A thin ABS skirt covers the lower body of a service robot and has to be held from inside at the back, 592 mm above the floor. There its inner face has a radius of about 115 mm round the robot's vertical axis. The fixed support is a steel bar whose rear face lies 19 mm behind that axis, with M4 threads 14 mm to each side. The part is bonded into the skirt and must let a technician reach both screws from outside, through 12 mm holes in the skirt. It passes on a push of up to 50 N. The robots are built at 100 a year.

The part bridges about 96 mm from the steel bar to a curved skin and has to guide a screwdriver over that distance. I print it in ABS, which bonds well to an ABS skirt and needs no tool for 100 pieces.

A pad 160 mm wide, 28 mm high and 2.9 mm thick follows the skirt and spreads the glue line. A 3 mm web along its lower edge stiffens it and is also the face on which it is printed. Two blocks, 14 mm wide, run forward from the pad to the bar. Each has an 8.5 mm well for the head of an M4 screw and ends in 4 mm of plastic with a 4.5 mm hole. The screw clamps that floor straight against the bar, so the long block isn't squeezed. The 0.1 mm left to the skirt is for the adhesive.

The model, in build123d:

```python
"""Rear skirt rib."""

import functools
from build123d import *

SIDES = (1, -1)  # left, right
FRONT = (0, -1, 0)
REAR = (0, 1, 0)
CLEAR = {2.2: 2.7, 2.9: 3.4, 3: 3.4, 4: 4.5, 5: 5.5, 6: 6.6, 8: 9}  # clearance hole by screw
FAR = 2000
WALL = 3
BOND = 0.1
BELL = [(303, 60), (296, 104), (284, 160), (271, 203), (256, 243), (227, 300), (186, 365), (149, 430), (127, 490), (118, 555), (120, 610), (129, 659), (140, 700)]  # radius, z
BAND_R = 299
PLATE_T = 4
TUBE = 30
BAR_L = 160
BAR_REAR_X = 14
SKIRT_BAR_Z = 592
RIB_H = 28
SCREW_WELL = 8.5
MAST_FACE = TUBE / 2 + PLATE_T


def rod(at, way, d, length):
    return Solid.make_cylinder(d / 2, length, Plane(at, z_dir=way))


def bores(spots, way, d, depth):
    add([rod(at, way, d, depth) for at in spots], mode=Mode.SUBTRACT)


def slab(x=(-FAR, FAR), y=(-FAR, FAR), z=(-FAR, FAR)):
    """A block between limits; a single number is a width about the middle."""
    spans = [sorted(s) if isinstance(s, tuple) else (-s / 2, s / 2) for s in (x, y, z)]
    return Solid.make_box(*(b - a for a, b in spans), Plane(tuple(a for a, b in spans)))


@functools.cache
def bell(wall=0):
    """The skirt's outer body, drawn in by wall."""
    guide = Edge.make_spline([Vector(row) for row in BELL])
    points = [guide @ (k / 24) + (guide % (k / 24)).rotate(Axis.Z, 90) * wall for k in range(25)]
    with BuildPart() as body:
        with BuildSketch(Plane.XZ):
            with BuildLine():
                Spline(points)
                Polyline(points[-1], (0, points[-1].Y), (0, points[0].Y), points[0])
            make_face()
        revolve(axis=Axis.Z)
    return body.part


def screw_wells(*levels):
    """Where the screw heads seat: one point to each side at each of these heights."""
    return [(s * BAR_REAR_X, MAST_FACE + PLATE_T, z) for z in levels for s in SIDES]


skin = bell
z = SKIRT_BAR_Z

floor = z - RIB_H / 2
with BuildPart() as rib:
    add(slab(BAR_L, (MAST_FACE + 6, BAND_R), (floor, floor + RIB_H)) - skin(2 * WALL))
    add(slab(BAR_L, (MAST_FACE + 40, BAND_R), (floor, floor + WALL)))
    add([slab((s * BAR_REAR_X - 7, s * BAR_REAR_X + 7), (MAST_FACE, BAND_R), (floor, z + 7)) for s in SIDES])
    add(skin(WALL + BOND), mode=Mode.INTERSECT)
    bores(screw_wells(z), REAR, SCREW_WELL, BAND_R)
    bores(screw_wells(z), FRONT, CLEAR[4], PLATE_T)

result = rib.part
```
